The petrol tank of a ride-on machine stands beside its air-cooled engine. Something must keep radiant heat off the tank and its filler.

Datum: centre of the tank's underside; x toward the engine, y forward, z up.

- Tank faces: x = 87.5, y = ±212.5, top z = 252.5 mm.
- Filler cap: on x = 0, y = 90, top at z = 298.
- Fixing points: two M8 threaded pads, 10 mm high, on the x face at y = −160 and 150, z = 165.
- Nearest cylinder head: x = 111 at z = 308.
- Silencer: 104 mm across, parallel to x, axis at y = −245, z = 339; its near end is at x = 135.
- Air must pass between shield and tank.
- Vibration, petrol vapour and occasional washing.
- Removable with hand tools.

Heat comes from two directions: the cylinder beside the tank and the silencer behind its corner. One sheet with a single bend faces both. The long wall covers the engine side, and the short one turns 172 mm across the back.

I cut it from 1.5 mm galvanised steel. Zinc protects it without paint that could scorch, and the bright surface reflects heat.

The sheet rests on the 10 mm pads, so air rises between it and the tank. Its outer face is then at x = 99, which leaves 12 mm to the cylinder head. That gap is small and needs checking with the engine shaking on its mounts.

It spans z = 35 to 375. The open bottom lets cool air in. The top edge stands 77 mm above the filler cap, to shade it from the whole silencer, whose top is at z = 339 + 52 = 391: a line from the near end of that top to the middle of the cap would pass 25 to 30 mm over an edge at z = 335, and passes 10 to 15 mm under this one. The edge keeps this height along the short wall and along the long one as far forward as y = 100. The last 110 mm at the front stay at 335, because the fuel hose crosses above them. The step has a 10 mm radius in its corner, where vibration could start a crack. Two 9 mm holes take the M8 screws.

The part in build123d (millimetres):

```python
"""Heat shield."""

import math
from build123d import *

STRUT_PAD_T = 10
FUEL_TANK = (170, 420, 250)
SHIELD_HOLES, SHIELD_ZS, SHIELD_T = [(-160, 165), (150, 165)], (35, 375), 1.5
SHIELD_STEP = (110, 40, 10)  # length, depth and corner of the step under the fuel hose
TANK_T = 2.5
CLEAR = {4: 4.5, 5: 5.5, 6: 6.6, 8: 9, 10: 11, 12: 13.5, 14: 15.5, 16: 17.5}  # ISO 273; tapped holes are drawn at the thread's size
RIGHT = (1, 0, 0)
CUT = Mode.SUBTRACT


def side(x):
    """Sketches in y, z; extrusions go to +x."""
    return Plane.YZ.offset(x)


def circles(d, spots=((0, 0),), plane=Plane.XY):
    return Sketch([plane * Pos(*p) * Face(Wire.make_circle(d / 2)) for p in spots])


def set_back(corners, normal, backs):
    """A facet with each edge moved inward by its own amount."""
    count = len(corners)
    inward = [normal.cross(corners[(i + 1) % count] - corners[i]).normalized() for i in range(count)]
    straight = [inward[i - 1].dot(inward[i]) > 1 - 1e-9 for i in range(count)]
    backs = [max(backs[i], backs[i - 1] * straight[i], backs[(i + 1) % count] * straight[(i + 1) % count]) for i in range(count)]
    points = []
    for i, corner in enumerate(corners):
        m, n, c = inward[i - 1], inward[i], inward[i - 1].dot(inward[i])
        points.append(corner + n * backs[i] if straight[i] else corner + (m * (backs[i - 1] - c * backs[i]) + n * (backs[i] - c * backs[i - 1])) / (1 - c * c))
    return points


def folded(facets, t, r, out, gap=0.5):
    """Sheet metal. The facets are one face of the sheet with sharp corners, and the metal lies toward out from the first.
    Each further facet is bent, with inside radius r, from the first one that shares an edge with it; other shared edges are open corners."""
    facets = [[Vector(p) for p in f] for f in facets]
    edges = lambda f: list(zip(f, f[1:] + f[:1]))
    normal = lambda f: sum((a.cross(b) for a, b in edges(f)), Vector()).normalized()
    shared = lambda f, g: [(i, j) for i, (a, b) in enumerate(edges(f)) for j, (c, d) in enumerate(edges(g)) if min((a - d).length + (b - c).length, (a - c).length + (b - d).length) < 1e-3]
    if normal(facets[0]).dot(Vector(out)) < 0:
        facets[0].reverse()
    backs, bends = [[0] * len(f) for f in facets], []
    for k in range(1, len(facets)):
        parent, *others = [p for p in range(k) if shared(facets[p], facets[k])]
        i, j = shared(facets[parent], facets[k])[0]
        if (facets[parent][i] - facets[k][j]).length < 1e-3:
            facets[k].reverse()
            i, j = shared(facets[parent], facets[k])[0]
        (a, b), n, m = edges(facets[parent])[i], normal(facets[parent]), normal(facets[k])
        convex = n.cross(m).dot(b - a) > 0
        radius, angle = r if convex else r + t, n.get_angle(m)
        backs[parent][i] = backs[k][j] = radius * math.tan(math.radians(angle / 2))
        bends.append((parent, i, k, j, -radius if convex else radius, angle))
        for p in others:
            i, j = shared(facets[p], facets[k])[0]
            backs[p][i] = backs[k][j] = gap
    flats = [set_back(f, normal(f), b) for f, b in zip(facets, backs)]
    with BuildPart() as sheet:
        for f in flats:
            extrude(Face(Wire.make_polygon(f)), amount=t, dir=normal(f))
        for parent, i, k, j, radius, angle in bends:
            (a, b), (d, c), n = edges(flats[parent])[i], edges(flats[k])[j], normal(flats[parent])
            way = (b - a).normalized()
            a, b = a + way * max(0, (c - a).dot(way)), b + way * min(0, (d - b).dot(way))
            revolve(Face(Wire.make_polygon([a, b, b + n * t, a + n * t])), Axis(a + n * radius, way * (1 if radius < 0 else -1)), angle)
    return sheet.part


def upright(line, z0, z1):
    """The facets of a wall from z0 to z1 whose plan is a line of (x, y)."""
    return [[(*a, z0), (*b, z0), (*b, z1), (*a, z1)] for a, b in zip(line, line[1:])]


x, back = (size / 2 + TANK_T + STRUT_PAD_T for size in FUEL_TANK[:2])
with BuildPart() as p:
    add(folded(upright([(x, FUEL_TANK[1] / 2), (x, -back), (10 - FUEL_TANK[0] / 2, -back)], *SHIELD_ZS), SHIELD_T, 2, RIGHT))
    extrude(circles(CLEAR[8], SHIELD_HOLES, side(x)), amount=SHIELD_T, mode=CUT)
    with BuildSketch(side(x)):
        with Locations((FUEL_TANK[1] / 2, SHIELD_ZS[1])):  # the long wall's top front corner
            RectangleRounded(2 * SHIELD_STEP[0], 2 * SHIELD_STEP[1], SHIELD_STEP[2])
    extrude(amount=SHIELD_T, mode=CUT)

result = p.part
```
